Needed: a hub that joins a belt pulley to a track sprocket and lets both spin freely on a 20 mm shaft. Distances are from its inner end.

- Two sealed bearings 20 x 37 x 9 mm, at 0 to 9 and 30 to 39 mm. A 24.5 mm sleeve lies between their inner rings. Shims at 0 and 39 mm bound the length.
- Pulley: 8 mm web with a 45 mm bore, from 8 to 16 mm. Sprocket: 8 mm web with the same bore, from 26 to 34 mm, with a 2 mm ring on its outer side. Each has four M4 clearance holes on a 56 mm circle and takes M4 x 16 screws.
- A plastic bush with a 66.2 mm bore surrounds the hub from 20 to 25.4 mm.
- Torque 15 N m at the peak; radially 211 N at 43 mm, and about 510 N from the belt at 6 mm; 70 rpm.
- Four a year, for dry floors.

Pulley and sprocket must run true to the same bearings, so this is one turned piece of 6061-T6. It is 39 mm long, with a 36.98 mm press seat in each end and a 33 mm bore between them that clears the sleeve.

A 44.96 mm spigot on either side centres the two wheels. Between them a collar from 16 to 26 mm gives each a face to sit on. It is 66 mm in diameter, which leaves 0.1 mm all round inside the bush. The spigots keep 4 mm of wall over the bearings.

The collar has eight M4 threads on the 56 mm circle, used in turn by pulley and sprocket. Shared holes would not work: the pulley's screws reach 8 mm in and the sprocket's 6 mm, and the collar is 10 mm thick.

CAD program (build123d, mm):

```python
"""Track hub."""

from collections import namedtuple
from build123d import *

EDGE = 0.5  # lead-in chamfer
PULLEY_W = 20
WHEEL_HUB_L = 29
SIDE_PLATE_V, SIDE_PLATE_T = 232, 6
SIDE_FACE_V = SIDE_PLATE_V + SIDE_PLATE_T
BOLT_CIRCLE = 56
SPIGOT_D = 45
SPIGOT_PLAY = 0.04
PULLEY_GAP, PLANE_STEP = 3, 24
PINION_V = SIDE_FACE_V + PULLEY_GAP
TRACK_PULLEY_V = PINION_V + PLANE_STEP
Bearing = namedtuple("Bearing", "bore outside width ring seat")
AXLE_BEARING = Bearing(20, 37, 9, 25.5, 36.98)
HUB_SPAN = 30
RELIEF_D = 33
SHIM_T = 1
TRACK_HUB_L = HUB_SPAN + AXLE_BEARING.width
FLIPPER_PULLEY_V = SIDE_FACE_V + SHIM_T
TRACK_HUB_V = FLIPPER_PULLEY_V + WHEEL_HUB_L + SHIM_T
NECK_D, NECK_L, NECK_V = 66, 10, TRACK_PULLEY_V + PULLEY_W
UP = (Align.CENTER, Align.CENTER, Align.MIN)


def boss(diameter, start, end, mode=Mode.ADD):
    with Locations((0, 0, start)):
        Cylinder(diameter / 2, end - start, align=UP, mode=mode)


def bore(diameter, start, end):
    boss(diameter, start, end, Mode.SUBTRACT)


def rims(part, *circles):
    """The round edges (diameter, z) about the piece's axis."""
    return [edge for edge in part.edges().filter_by(GeomType.CIRCLE) for d, z in circles
            if abs(edge.radius - d / 2) < 1e-3 and (edge.arc_center - Vector(0, 0, z)).length < 1e-3]


spigot, seat, neck = SPIGOT_D - SPIGOT_PLAY, AXLE_BEARING.seat, NECK_V - TRACK_HUB_V
with BuildPart() as part:
    boss(spigot, 0, TRACK_HUB_L)
    boss(NECK_D, neck, neck + NECK_L)
    bore(RELIEF_D, 0, TRACK_HUB_L)
    bore(seat, 0, AXLE_BEARING.width)  # 6904, N7
    bore(seat, HUB_SPAN, TRACK_HUB_L)
    chamfer(rims(part, *[(d, z) for d in (spigot, seat) for z in (0, TRACK_HUB_L)], (NECK_D, neck), (NECK_D, neck + NECK_L)), EDGE)
    with PolarLocations(BOLT_CIRCLE / 2, 8):  # in turn for pulley and sprocket
        Hole(4 / 2)

result = part.part
```
